- 300 a year, for a tap changer in transformer oil at 110 °C.
- The part carries torque from a handwheel's shaft to a second shaft below, although the tank cover never lies in the same place twice.
- Both shafts end in a 21.92 mm ball on an 18 mm neck. Heights count from the lower ball's centre.
- Lower ball: crossed by a shoulder screw, 8 mm in diameter and 30 mm long between its 13 mm head and its nut. The part stays on this screw when the upper shaft is lifted out.
- Upper ball: centre at +33 mm, and up to 4 mm higher or lower and 2.5 mm to any side. A 6 mm pin, 30 mm long, crosses it parallel to the screw, 1.5 mm off the axis. This shaft plugs in from above and must fit one way only.
- Room: from −15 to +49 mm.
- Torque: 36 N·m either way, from 200 N a hand on a 178 mm circle.

With the cover 2.5 mm aside and 4 mm low, the balls stand 29 mm apart in height and the sleeve tilts atan(2.5 / 29) = 4.9°. The slots are sized for about 6°.

It is a tube turned from stainless 303, with milled slots. The 22 mm bore leaves 0.08 mm on the balls, and no coating eats into that. At 30 mm outside the wall is 4 mm, and the upper pin reaches through both walls. Each wall takes about 35.6 / 0.026 = 1,370 N.

- **Lower slots:** 8.2 mm wide with 3.5 mm of travel. At 6° one wall hangs on the screw and the other rises by 28 × tan 6° = 2.9 mm.
- **Flats:** 28 mm apart, so screw head and nut each have 1 mm of room for the tilt.
- **Fork:** 6.3 mm wide and open upward. The pin can sink 9 mm. With the cover 4 mm high it still lies 6 mm below the mouth.
- **Offset:** the fork is 1.5 mm off centre. Turned half round, the pin misses it by 3 mm.

CAD program (build123d, mm):

```python
"""Sleeve. It hangs on the shoulder screw; the upper shaft's pin slides in the fork.

z = 0 is the sleeve's foot, 12 mm below the lower ball's centre.
"""

from build123d import *

SHAFT_BORE = 22
SLEEVE_D = 30
SLEEVE_L = 58
SLEEVE_EDGE = 2.5
SLEEVE_MOUTH = 1
LOWER_BALL = 12
UPPER_BALL = 45
CROSS_SLOT_W = 8.2
CROSS_TRAVEL = 3.5
CROSS_AF = 28
CROSS_FLAT = 20
FORK_W, FORK_TRAVEL, FORK_OFFSET = 6.3, 9, 1.5  # open upward and off centre: the upper shaft plugs in from above, one way only
ON_FLOOR = (Align.CENTER, Align.CENTER, Align.MIN)


def turned(outline):
    """A solid about Z from its half section, as (diameter, z)."""
    with BuildPart() as body:
        with BuildSketch(Plane.XZ):
            Polygon(*[(d / 2, z) for d, z in outline], align=None)
        revolve(axis=Axis.Z)
    return body.part


with BuildPart() as sleeve:
    add(turned([(SHAFT_BORE, 0), (SLEEVE_D, 0), (SLEEVE_D, SLEEVE_L - SLEEVE_EDGE), (SLEEVE_D - 2 * SLEEVE_EDGE, SLEEVE_L),
                (SHAFT_BORE + 2 * SLEEVE_MOUTH, SLEEVE_L), (SHAFT_BORE, SLEEVE_L - SLEEVE_MOUTH)]))
    with BuildSketch(Plane.XZ):
        with Locations((0, LOWER_BALL - CROSS_TRAVEL / 2)):
            SlotCenterToCenter(CROSS_TRAVEL, CROSS_SLOT_W, rotation=90)
        SlotCenterPoint((FORK_OFFSET, SLEEVE_L), (FORK_OFFSET, UPPER_BALL - FORK_TRAVEL), FORK_W)
    extrude(amount=SLEEVE_D, both=True, mode=Mode.SUBTRACT)
    with GridLocations(0, CROSS_AF + SLEEVE_D, 1, 2):
        Box(SLEEVE_D, SLEEVE_D, CROSS_FLAT, align=ON_FLOOR, mode=Mode.SUBTRACT)  # room to tilt between head and nut

result = sleeve.part
```
